- Closes a spin coater's fume chamber; carries lamp and sash pulleys.
- Datum: x from the middle, y from the front face.
- Wall insides: x ±592, y 8, front corners R12. It covers a chase back to y 880.
- It rests on the back wall (y 792 to 800, tongues at x ±340) and two liners (x ±500 to ±508, tongues at y 200 and 620); tongues 3 mm high.
- Passing through: sash and tracks, x ±532, y 8 to 50; pipes, 250 mm at (±215, 410), 50 mm at (-556, 680); M14 union at (385, 350); a cable and a hose near (555, 200); nuts for the front pulley bolts, from above, near (±555, 200); sash cables at (±3, 840), adjustable 31 mm sideways.
- M5 pulley bolts: (±548.2, 38), (±548.2, 62), (±445, 815), (±541, 815), (±85, 865.2). Four cable ends pull down 46 N each, 184 N together.
- Lamp light: 620 x 70 mm at (0, 160), under 644 x 94 mm glass on 4 mm foam, held 0.25 mm above the roof. Screws, 3.5 mm, enter 7 mm: x ±100 and ±300, y 104 and 216; x ±330, y 160.
- Solvent vapour below. 30 a year.

One sheet of 10 mm polypropylene does the whole job: it resists the vapour, and it welds to the walls and exhaust pipes. Running it back over the chase puts the rear pulleys on the same sheet as the front ones, so the cables' horizontal pulls balance within it.

The sash opening is a notch in the front edge, 1,070 mm wide. That is 3 mm more than the tracks at each end, because the router leaves corners of R3 and the tracks are square.

The rear cable slot is 90 x 10 mm, which leaves 10 mm beside the cables at either end of their adjustment.

Round the lamp's opening runs a groove 5 mm wide and 2.7 mm deep. It takes the 4 mm foam squeezed by about a quarter. The lamp's pilot holes stop 2.3 mm short of the underside, so no vapour escapes past the screws.

The underside is routed first, with 3 mm mortises that drop over the tongues. The sheet is then turned over for the groove.

CAD program (build123d, mm):

```python
"""Roof."""

from build123d import *

CLEAR = {3: 3.4, 4: 4.5, 5: 5.5, 6: 6.6, 12: 13, 3.5: 4, 4.2: 4.6, 4.8: 5.5}  # clearance holes by screw size
PILOT = {3.5: 2.8, 4.2: 3.3, 4.8: 3.8}  # pilot holes for thread-forming screws
GASKET_GROOVE_W = 5
GASKET_SEAT = 2.7
WIDTH = 1200
DEPTH = 800
CHASE = 80  # the sides run on behind the back wall, round the counterweight and the services
WALL = 8
PLATE = 10
CORNER_R = 20
ROUTED_R = 3  # inside corners of routed openings
INNER_X = WIDTH / 2 - WALL
BACK_Y = DEPTH - WALL
OPEN_X = 500
TONGUE_H = 3
MORTISE_L, MORTISE_PLAY = 104, 0.4
SHELF_TONGUES = (-340, 340)
SIDE_TONGUES = (200, 620)  # y
WAY_X = 555
WAY_W = 50
COLLAR_D = 250
COLLARS = [(-215, 410), (215, 410)]
BULKHEAD_HOLE = 14.5
AIRFLOW_TAP = (385, 350)  # for the M14 union: through its hose an airflow controller reads the exhaust's suction under the roof, 7 to 15 Pa
LAMP_Y = 160
LAMP_HOLE = (620, 70)
WINDOW_PILOT_L = 7.7
LAMP_GASKET = (LAMP_HOLE[0] + 10, LAMP_HOLE[1] + 10, 15)
WINDOW_SCREWS = [(x, y) for x in (-300, -100, 100, 300) for y in (-56, 56)]
LAMP_SCREWS = [(-330, 0), (330, 0)]
SASH_Y = 25
TRACK_Y = 50
TRACK_W = 32
CABLE_X = 518
PULLEY_R = 25
AXLE_L = 8.4
AXLE_COLLAR = 2
AXLE_BACK = AXLE_L / 2 + AXLE_COLLAR  # from a pulley's middle plane to its bracket
WEIGHT_Y = 840
FRONT_PULLEY_Y = SASH_Y + PULLEY_R
CORNER_PULLEY = (CABLE_X - PULLEY_R, WEIGHT_Y - PULLEY_R)
FRONT_FEET, CORNER_FEET, ADJUSTER_FEET = [(24, -12), (24, 12)], [(-48, 0), (48, 0)], [(-85, 19), (85, 19)]
BRACKET_BOLTS = [
    *[(s * (CABLE_X + AXLE_BACK + u), FRONT_PULLEY_Y + v) for s in (-1, 1) for u, v in FRONT_FEET],
    *[(s * CORNER_PULLEY[0] + u, CORNER_PULLEY[1] + v) for s in (-1, 1) for u, v in CORNER_FEET],
    *[(u, WEIGHT_Y + AXLE_BACK + v) for u, v in ADJUSTER_FEET],
]
RISER_AT = (-556, 680)
RISER_D = 50
ON_BASE = (Align.CENTER, Align.CENTER, Align.MIN)


def holes(points, d, z0, z1):
    with Locations(*[(x, y, z0) for x, y in points]):
        Cylinder(d / 2, z1 - z0, align=ON_BASE, mode=Mode.SUBTRACT)


def pad(w, h, z0, z1, points=((0, 0),), r=0, mode=Mode.ADD):
    with BuildSketch(Plane.XY.offset(z0)) as outline:
        with Locations(*points):
            RectangleRounded(w, h, r) if r else Rectangle(w, h)
    extrude(outline.sketch, z1 - z0, mode=mode)


def pocket(w, h, z0, z1, points=((0, 0),), r=ROUTED_R):
    pad(w, h, z0, z1, points, r, Mode.SUBTRACT)


def slots(length, width, z0, z1, points=((0, 0),)):
    with BuildSketch(Plane.XY.offset(z0)) as outline:
        with Locations(*points):
            SlotOverall(length, width)
    extrude(outline.sketch, z1 - z0, mode=Mode.SUBTRACT)


def band(line, wide, z0, z1, centre=(0, 0), mode=Mode.ADD):
    """Along a rounded rectangle, which is given by width, height and radius."""
    w, h, r = line
    with BuildSketch(Plane.XY.offset(z0)) as outline:
        with Locations(centre):
            RectangleRounded(w + wide, h + wide, r + wide / 2)
            RectangleRounded(w - wide, h - wide, r - wide / 2, mode=Mode.SUBTRACT)
    extrude(outline.sketch, z1 - z0, mode=mode)


def gasket_groove(line, z0, centre=(0, 0)):
    band(line, GASKET_GROOVE_W, z0, z0 + GASKET_SEAT, centre, Mode.SUBTRACT)


def mortises(t, z0, points, upright=False):
    """For the tongues of a panel so thick."""
    pocket(*(MORTISE_L, t + MORTISE_PLAY)[::-1 if upright else 1], z0, z0 + TONGUE_H, points)


def inside_plan(rear):
    """The shell's inside in plan, from the front wall to y = rear."""
    with BuildSketch() as plan:
        with Locations((0, WALL)):
            Rectangle(2 * INNER_X, rear - WALL, align=(Align.CENTER, Align.MIN))
        fillet(plan.vertices().group_by(Axis.Y)[0], CORNER_R - WALL)
    return plan.sketch


with BuildPart() as p:
    extrude(inside_plan(DEPTH + CHASE), PLATE)
    pocket(2 * (OPEN_X + TRACK_W + ROUTED_R), 2 * TRACK_Y, 0, PLATE)  # sash and tracks
    holes(COLLARS, COLLAR_D + 0.4, 0, PLATE)
    holes([RISER_AT], RISER_D + 0.4, 0, PLATE)
    pocket(*LAMP_HOLE, 0, PLATE, [(0, LAMP_Y)], r=10)
    holes([(x, LAMP_Y + y) for x, y in WINDOW_SCREWS + LAMP_SCREWS], PILOT[3.5], PLATE - WINDOW_PILOT_L, PLATE)
    gasket_groove(LAMP_GASKET, PLATE - GASKET_SEAT, (0, LAMP_Y))
    pocket(WAY_W, 200, 0, PLATE, [(-WAY_X, 200), (WAY_X, 200)], r=10)
    slots(90, 10, 0, PLATE, [(0, WEIGHT_Y)])  # sash cables
    holes(BRACKET_BOLTS, CLEAR[5], 0, PLATE)
    holes([AIRFLOW_TAP], BULKHEAD_HOLE, 0, PLATE)
    mortises(WALL, 0, [(x, BACK_Y + WALL / 2) for x in SHELF_TONGUES])
    mortises(WALL, 0, [(s * (OPEN_X + WALL / 2), y) for s in (-1, 1) for y in SIDE_TONGUES], upright=True)

result = p.part
```
